Under the floor of an incubator chamber that runs at up to 80 °C lies a steel deck, 20 mm below the floor sheet, and this part insulates the space between them. Measured from the centre of the drive, three bearing sleeves, 67 mm across at the deck, pass up through it on a 90 mm radius, one of them straight to the rear; six stud heads, 16 mm across and 2 mm high, stand on the deck at 35 mm either side and 100 mm forward, 95 mm either side and 55 mm to the rear, and 70 mm either side and 172 mm forward. Side walls stand 308 mm either side, a sill 256 mm forward, through which the tips of two screws reach back to 249.5 mm, 150 mm either side and 9 mm above the deck, and rising cables 325 mm to the rear; the machinery bay below may reach 35 °C, and 400 are made a year.

Rigid foam board fills the whole 20 mm, so it also backs the thin floor sheet. The grade has to stand 80 °C with reserve, which rigid PIR does.

The board is 516 × 566 mm. With 0.025 W/mK it passes 0.292 × 0.025 / 0.02 × 45 = about 16 W at full heat, little enough for a thicker floor not to be worth its height.

Three 76 mm holes leave more than 4 mm round the sleeves, so the housing can be lifted in from below without scraping the foam. Six 20 mm holes clear the stud heads; without them the board would stand 2 mm off the deck and push up the floor.

The front edge lies 246 mm forward, which leaves the tips of the two screws in the sill 3.5 mm clear. With a board 4 mm deeper they would run 0.5 mm into the foam.

Routing cuts the outline and all nine holes in one clamping, with 5 mm corner radii.

The part in FreeCAD (millimetres):

```python
"""Floor board. The origin lies on the deck, 362 mm to the rear of the drive's centre; y runs forward and z up."""

from math import cos, radians, sin

import FreeCAD as App
import Part
from FreeCAD import Vector

SIDES = (-1, 1)
DECK_Y = (42, 590)
FLOOR_BOARD = (516, 566, 20)  # the front edge stays clear of the screw tips in the sill
DRIVE_Y = 362
CRANK_R = 90
CRANKS = [Vector(CRANK_R * sin(radians(a)), -CRANK_R * cos(radians(a)), 0) for a in (0, 120, 240)]  # centres of the sleeves, the first straight to the rear
STUDS = [Vector(s * x, y, 0) for x, y in ((35, 100), (95, -55)) for s in SIDES]
SLEEVE_HOLE = 76
CENTRES = 262
MOTOR_Y = DRIVE_Y - CRANK_R + CENTRES
BRACKET_STUD = 70


def rod(d, z, points):
    """Upright cylinders between two heights."""
    return [Part.makeCylinder(d / 2, abs(z[1] - z[0]), Vector(p.x, p.y, min(z))) for p in points]


def holes(d, points, reach):
    """Holes that reach to both sides of their points."""
    return [Part.makeCylinder(d / 2, 2 * reach, p - Vector(0, 0, reach)) for p in points]


def slab(length, width, t, r):
    box = Part.makeBox(length, width, t, Vector(-length / 2, -width / 2, 0))
    corners = [e for e in box.Edges if e.BoundBox.ZLength > t / 2]
    return box.makeFillet(r, corners)


DRIVE = Vector(0, DRIVE_Y, 0)
DECK_STUDS = [DRIVE + p for p in STUDS] + [Vector(s * BRACKET_STUD, MOTOR_Y, 0) for s in SIDES]

board = slab(*FLOOR_BOARD, 5).translated(Vector(0, DECK_Y[0] + FLOOR_BOARD[1] / 2, 0))
board = board.cut(holes(SLEEVE_HOLE, [DRIVE + p for p in CRANKS], reach=25))
board = board.cut(rod(20, (0, FLOOR_BOARD[2]), DECK_STUDS))

result = board
Part.show(result)
```
